- Seals a turning screwdriver bit where it enters a vacuum nozzle, so that the nozzle can hold a small screw.
- Bit: 3.96 mm shank, 1,000 rpm, also sliding up and down by up to 15 mm. It runs out a little, and must not be forced sideways.
- Below: the nozzle holder's flat end, 6.4 mm across, with a 4.5 mm bore around the bit.
- Around and above: a chamber in a nut, 6.8 mm across and 4.2 mm high over that end, with a 4.8 mm hole for the bit.
- Vacuum: up to 0.8 bar below the air outside.
- No oil, since it would reach the work.
- 200 a year, besides spares.

A fixed seal would fight the bit's run-out, so this one floats. It is a plain ring: 4 mm bore, 6 mm outside, 4 mm long. In its chamber it can move 0.4 mm each way and has 0.2 mm of height to spare.

The vacuum does the sealing. It acts on at least the part of the bush that lies over the holder's bore, 3.3 mm², and draws the bush down with about 0.3 N, hundreds of times its weight. Even when it is pushed fully aside, its rim still covers the holder's bore by 0.35 mm. Along the bit only 0.02 mm of gap remains on each side.

Acetal runs dry on steel, and 1,000 rpm is just 0.2 m/s at this size. It is also softer than the bit, so the cheap piece wears. Rod is faced, drilled, reamed and parted off; reaming sets the one diameter that matters.

CAD program (CadQuery, mm):

```python
"""Bit bush. Seals the bit: the vacuum draws it onto the holder's end, where it floats 0.4 each way with the bit's run-out."""

import cadquery as cq

BUSH_BORE = 4
BUSH_D = 6
BUSH_L = 4
bore = BUSH_BORE
outside = BUSH_D
height = BUSH_L

result = cq.Workplane("XY").circle(outside / 2).circle(bore / 2).extrude(height)
```
